- Friction member that stops a lifting screw from running back under load.
- It turns with the screw and presses on a hardened, ground steel face, Ø30 outside, which stands still during lowering. That face is the datum.
- The screw has a Ø10 journal and, 12 mm above the datum, a shoulder up to Ø16 that passes on the thrust. A Ø3 cross pin in the journal, 8.5 mm above the datum, drives the part.
- A snap ring of 33.6 mm inner diameter surrounds it.
- Thrust: 4,450 N rated. The screw then gives back 3.2 N m, which the brake must exceed. The motor can spare about 6 N m to drive the load down.
- Lithium-soap grease, friction 0.08 to 0.16; runs of ten seconds.
- 100 a year.

The brake must hold at the lowest friction and still let the motor lower at the highest, so the friction radius is the key size. A contact ring from Ø20 to Ø30 has an effective radius of 12.7 mm. At 0.08 it holds 0.08 × 4,450 × 12.7 = 4.5 N m, 1.4 times what the screw gives back. At 0.16 it holds 9.0 N m; less the screw's 3.2, the motor supplies 5.8.

Phosphor bronze runs well on hardened steel. The disc is turned from bar. A recess 1.5 mm deep inside Ø20 sets the ring's inner edge and stores grease. Six grooves, 2 mm wide and 1 mm deep, carry it across the face. About 330 mm² remains in contact, at 13 MPa.

The flange is 5 mm thick. A Ø18 hub fills the rest of the 12 mm up to the screw's shoulder and has the cross hole for the pin.

CAD program (build123d, mm):

```python
"""Brake disc."""

from build123d import *

WHEEL_HUB_D = 18
JOURNAL_D = 10
WHEEL_PIN_D = 3
CLUTCH = (30, 37, 20)
DISC_T, DISC_INNER, DISC_RELIEF, DISC_HEIGHT, DISC_PIN_Z = 5, 20, 1.5, 12, 8.5
DISC_GROOVE, DISC_GROOVES = (2, 1), 6  # they carry grease from the relief across the face
BASE = (Align.CENTER, Align.CENTER, Align.MIN)


def outline(points, plane=Plane.XY):
    with BuildSketch(plane) as sketch:
        with BuildLine():
            Polyline(*points, close=True)
        make_face()
    return sketch.sketch


def half_section(outside, inside=None):
    """Half of a turned piece about z, from rows of diameter and z that run the same way outside and inside."""
    inside = inside or [(0, outside[0][1]), (0, outside[-1][1])]
    return outline([(d / 2, z) for d, z in [*outside, *reversed(inside)]], Plane.XZ)


def cross_hole(at, way, d, length=200):
    """Cuts a round hole, centred on a point, in the piece that is being built."""
    with Locations(Plane(at, z_dir=way)):
        Cylinder(d / 2, length, mode=Mode.SUBTRACT)


DISC_OUTSIDE = [(CLUTCH[0], 0), (CLUTCH[0], DISC_T), (WHEEL_HUB_D, DISC_T), (WHEEL_HUB_D, DISC_HEIGHT - 0.5), (WHEEL_HUB_D - 1, DISC_HEIGHT)]

with BuildPart() as part:
    revolve(half_section(DISC_OUTSIDE), Axis.Z)
    Cylinder(DISC_INNER / 2, DISC_RELIEF, align=BASE, mode=Mode.SUBTRACT)
    with PolarLocations(DISC_INNER / 2, DISC_GROOVES):
        Box(DISC_INNER, *DISC_GROOVE, align=BASE, mode=Mode.SUBTRACT)
    Hole(JOURNAL_D / 2)
    cross_hole((0, 0, DISC_PIN_Z), (0, 1, 0), WHEEL_PIN_D)

result = part.part
```
